- The lift-off upper cover of a drone's body. It is taken off by hand at every battery change and keeps rain and spray from the electronics.
- Datum: the body's centre, in the plane of the arms.
- Below, it meets the rim of a belly shell, 172 mm in outer radius, at the datum plane. Between the arms, six foam seals stuck inside that rim stand 7.5 mm above the datum, and the cover's wall squeezes them by 1.5 mm.
- Six round arm roots of 57 mm diameter leave it every 60°. Each wears foam tape 1 mm thick, from 176 to 180 mm out.
- Inside it must clear a battery handle, 78 mm high and 110 mm long, at the centre, and a receiver 69 mm high that reaches 91 mm from the centre.
- Two latches, 126 mm to front and rear, pull it down with about 20 N each, on hooks that are bonded in.
- It may rise 140 mm above the datum.
- 200 a year, outdoors, up to 40 °C.

At 200 a year a forming tool is enough, so the cover is drawn from ABS sheet and trimmed, with a finished wall of 2 mm.

The shape is half an ellipsoid, 172 mm in radius and 88 mm high. It opens steadily toward its rim and so releases from the tool. Inside it is 86 mm high at the centre and still 81 mm over the ends of the 78 mm handle.

Over each arm root the skin runs out into a half-round stub of 62.2 mm outside diameter. Its inside is 58.2 mm, which leaves 0.6 mm round the root, so the 1 mm tape is squeezed by 0.4 mm and turns spray. A 12 mm blend joins stub and body without a sharp corner. The stubs end 180 mm out, level with the tape.

The rim is trimmed 0.2 mm above the datum, as an allowance for trimming, so that the two shells don't fight each other. The belly's foam seals lie behind this gap and turn spray. They stop short of the stubs, so the seam isn't watertight.

The part in build123d (millimetres):

```python
"""Dome."""

import functools
import math
from build123d import *

ARM_ANGLES = [60 * k for k in range(6)]
BODY_R, DOME_H, BELLY_H = 172, 88, 73
BELLY_FLAT = 65
SHELL_T, SEAM = 2, 0.2  # the seam is the trimming allowance between the rims
STUB_END, STUB_D, STUB_BLEND = 180, 62.2, 12
PANEL_ANGLE, PANEL_DIP, PANEL_OFFSET, PANEL_DROP = 150, 40, 137.2, 85  # flat for the buttons, on the belly shell only


def polar(radius, angle, across=0.0):
    c, s = math.cos(math.radians(angle)), math.sin(math.radians(angle))
    return radius * c - across * s, radius * s + across * c


PANEL_NORMAL = Vector(*polar(math.cos(math.radians(PANEL_DIP)), PANEL_ANGLE), -math.sin(math.radians(PANEL_DIP)))
PANEL_ACROSS = Vector(*polar(0, PANEL_ANGLE, 1), 0)
PANEL = Plane(PANEL_NORMAL * PANEL_OFFSET + PANEL_NORMAL.cross(PANEL_ACROSS) * PANEL_DROP, x_dir=PANEL_ACROSS, z_dir=PANEL_NORMAL)
UP = (Align.CENTER, Align.CENTER, Align.MIN)


def ellipsoid(height, wall):
    with BuildPart() as part:
        with BuildSketch(Plane.XZ.rotated((0, 0, 30))):
            with BuildLine():
                meridian = Spline([(x * (BODY_R - wall), z * (height - wall)) for x, z in (polar(1, a) for a in range(-90, 91, 10))], tangents=[(1, 0), (-1, 0)])
                Line(meridian @ 1, meridian @ 0)
            make_face()
        revolve(axis=Axis.Z)
    return part.part


@functools.cache
def hull(side, wall, reach=STUB_END):
    """The body above (1) or below (-1) the arms with its six flared stubs, less a wall."""
    with BuildPart() as part:
        add(ellipsoid(DOME_H if side > 0 else BELLY_H, wall))
        for angle in ARM_ANGLES:
            with BuildSketch(Plane((0, 0, 0), x_dir=(0, 0, -side), z_dir=(*polar(1, angle), 0)).offset(140)):
                Circle(STUB_D / 2 - wall)
            extrude(amount=60)
        fillet(part.edges().filter_by(GeomType.BSPLINE), STUB_BLEND + wall)
        with BuildSketch():
            RegularPolygon(reach, 6, major_radius=False, rotation=30)
        extrude(amount=side * (DOME_H + 1 if side > 0 else BELLY_FLAT - wall), mode=Mode.INTERSECT)
        if side < 0:
            with Locations(PANEL.offset(-wall)):
                Box(73, 50, 10, align=UP, mode=Mode.SUBTRACT)
    return part.part


with BuildPart() as part:
    add(hull(1, 0))
    add(hull(1, SHELL_T, STUB_END + 3), mode=Mode.SUBTRACT)
    split(bisect_by=Plane.XY.offset(SEAM))

result = part.part
```
